Users will turn a rotary table with this part, either by its rim for fine setting or by a crank handle for long moves. The handle comes from our own lathe section: 8 mm across, on an M5 stud 7 mm long.

The shaft's end is 7.95 mm across and 19 mm long, with a flat 0.7 mm deep centred 7 mm from its inner end. A 17 mm collar sits just before it. The shaft's axis is only 28 mm above the machine's table, and fingers must pass beneath. Cranking takes up to 0.4 N m. Expect oily hands and chips. Quantity is 1,500 a year.

With 28 mm under the axis, a 35 mm wheel leaves 10.5 mm below its rim for fingertips. The rim is 7 mm thick and knurled for oily hands.

The M5 hole for the handle goes through the rim's full thickness at 12 mm radius. That is about as far out as an 8 mm handle can sit with its whole shoulder on the flat, since the face ends at 16.5 mm. At 0.4 N m the hand pushes with 33 N.

A 15 mm hub, 12.5 long, reaches back towards the collar and carries the radial M3 hole, 7 mm from its end, over the shaft's flat. The screw's tip resists the turn with its edge, about 1 mm off its centre line, so it sees about 400 N. The wheel is turned in one piece from free-cutting steel bar and blackened.

CAD program (OpenSCAD, mm):

```openscad
// Handwheel.

$fn = 96;

EDGE = 0.5;
SET_D = 3;

STUB_D = 8;
HAND_D = 35;
HAND_T = 7;
HAND_EDGE = 1;
HAND_HUB_D = 15;
HAND_HUB_L = 12.5;
HAND_SCREW = 7;
HANDLE_R = 12;

eps = 0.01;

module rod(d, z0, z1) {
    translate([0, 0, z0])
        cylinder(d = d, h = z1 - z0);
}

// A disc with both rims rounded
module rounded_disc(d, h, r) {
    rotate_extrude()
        intersection() {
            square([d / 2, h]);
            offset(r = r) offset(delta = -r)
                translate([-d / 2, 0]) square([d, h]);
        }
}

module hub() {
    cylinder(d1 = HAND_HUB_D - 2 * EDGE, d2 = HAND_HUB_D, h = EDGE);
    rod(HAND_HUB_D, EDGE, HAND_HUB_L + eps);
}

module wheel() {
    difference() {
        union() {
            translate([0, 0, HAND_HUB_L])
                rounded_disc(HAND_D, HAND_T, HAND_EDGE);  // knurled on the lathe, drawn plain
            hub();
        }
        rod(STUB_D, -eps, HAND_HUB_L + HAND_T + eps);
        translate([0, HANDLE_R, 0])
            rod(5, HAND_HUB_L - eps, HAND_HUB_L + HAND_T + eps);
        translate([0, 0, HAND_SCREW])
            rotate([0, 90, 0])
                rod(SET_D, 0, HAND_HUB_D);
    }
}

wheel();
```
